In a robot's base, a motor pinion with 24 teeth of module 2 must drive a reducer's hollow input sleeve at a quarter of its speed, on 120 mm centres, with up to 80 N m at the sleeve and 1,040 rpm in grease. Taking the sleeve's upper end as zero, the sleeve is 94 mm outside and 71 mm inside with six M5 threads on 83 mm, the pinion's teeth span −4 to +14 mm, a 100 × 125 × 13 mm ball bearing that steadies the upper end sits from 14 to 27 mm, and the housing round the teeth is 199 mm in bore with its roof at 17 mm. A fixed 65 mm cable tube runs through the centre; backlash should be near 0.1 mm, of which the pinion's thinned teeth give 0.05 mm, and 300 are needed a year.

A quarter of the speed means 96 teeth. They are 196 mm over the tips, 1.5 mm clear of the housing all round. The teeth are 16 mm wide, so the pinion overlaps them by 1 mm at each end.

At 80 N m the tooth force is 80 / 0.096 = 833 N, which bends a tooth to about 60 MPa. Flank wear matters more, so the gear is tempered 42CrMo4. It is turned, drilled and ground, then hobbed last on its ground bore. No heat treatment follows to move the teeth, and each tooth is cut 0.05 mm thin for the backlash.

A 3 mm deep recess centres the gear on the sleeve. The hub rises through the bearing, with a ground 100 mm journal and a shoulder. Six M5 screws pass down through the hub into the sleeve. The 71 mm bore clears the cable tube by 3 mm.

CAD program (CadQuery, mm):

```python
"""Centre gear. Its z = 0 is the lower face, 3 mm below the sleeve's upper end; GEAR1_Z and BEARING1_Z are heights over the robot's foot."""

import math
import cadquery as cq

GEAR1_Z = 274
GEAR1_WIDE = 16
BEARING1_Z = 291
MODULE1 = 2
GEAR1_TEETH = 96
BACKLASH = 0.05                         # off each tooth
JOURNAL_GRIP = 0.01
BEARING1 = (100, 125, 13)
CLEARANCE = {3: 3.4, 4: 4.5, 5: 5.5, 6: 6.6, 8: 9, 10: 11, 12: 13.5}


def polar(r, angle):
    return r * math.cos(math.radians(angle)), r * math.sin(math.radians(angle))


def gear_outline(module, teeth):
    """Involute teeth of 20 degrees, the first one on +x."""
    pitch_r, angle = module * teeth / 2, math.radians(20)
    base, tip, root = pitch_r * math.cos(angle), pitch_r + module, pitch_r - 1.25 * module
    involute = lambda a: math.tan(a) - a
    half = lambda r: math.degrees((math.pi * module / 2 - BACKLASH) / (2 * pitch_r) + involute(angle) - involute(math.acos(min(base / r, 1))))
    start = max(base, root + 0.3 * module)
    middle = (start + tip) / 2
    toe = half(start) + math.degrees(0.2 * module / root)

    sketch = cq.Workplane("XY").moveTo(*polar(root, -toe))
    for k in range(teeth):
        at = 360 * k / teeth
        if k:
            sketch = sketch.lineTo(*polar(root, at - toe))
        sketch = (
            sketch
            .lineTo(*polar(start, at - half(start)))
            .threePointArc(polar(middle, at - half(middle)), polar(tip, at - half(tip)))
            .threePointArc(polar(tip, at), polar(tip, at + half(tip)))
            .threePointArc(polar(middle, at + half(middle)), polar(start, at + half(start)))
            .lineTo(*polar(root, at + toe))
        )
    return sketch.close()


REDUCER1_INPUT_D = 94
REDUCER1_BORE = 71
GEAR1_BOLT_SIZE, GEAR1_BOLT_COUNT, GEAR1_BOLT_CIRCLE = 5, 6, 83
BEARING1_TOP = BEARING1_Z + BEARING1[2]

GEAR1_HUB, GEAR1_JOURNAL = BEARING1_TOP - GEAR1_Z, BEARING1[0] + JOURNAL_GRIP
rim = MODULE1 * (GEAR1_TEETH / 2 - 1.6)
GEAR1_PROFILE = [(REDUCER1_INPUT_D / 2 + 0.5, 0), (rim, 0), (rim, GEAR1_WIDE), (BEARING1[0] / 2 + 3, GEAR1_WIDE),
                 (BEARING1[0] / 2 + 3, BEARING1_Z - GEAR1_Z), (GEAR1_JOURNAL / 2, BEARING1_Z - GEAR1_Z), (GEAR1_JOURNAL / 2, GEAR1_HUB - 1), (BEARING1[0] / 2 - 0.6, GEAR1_HUB),
                 (REDUCER1_BORE / 2, GEAR1_HUB), (REDUCER1_BORE / 2, 3), (REDUCER1_INPUT_D / 2, 3), (REDUCER1_INPUT_D / 2, 0.5)]

gear = cq.Workplane("XZ").polyline(GEAR1_PROFILE).close().revolve(360, (0, 0, 0), (0, 1, 0))
gear = (
    gear.faces(">Z")
    .workplane(origin=(0, 0, GEAR1_HUB))
    .polarArray(GEAR1_BOLT_CIRCLE / 2, 0, 360, GEAR1_BOLT_COUNT)
    .hole(CLEARANCE[GEAR1_BOLT_SIZE])
)
ring = gear_outline(MODULE1, GEAR1_TEETH).moveTo(0, 0).circle(rim - 0.5).extrude(GEAR1_WIDE)

result = gear.union(ring)
```
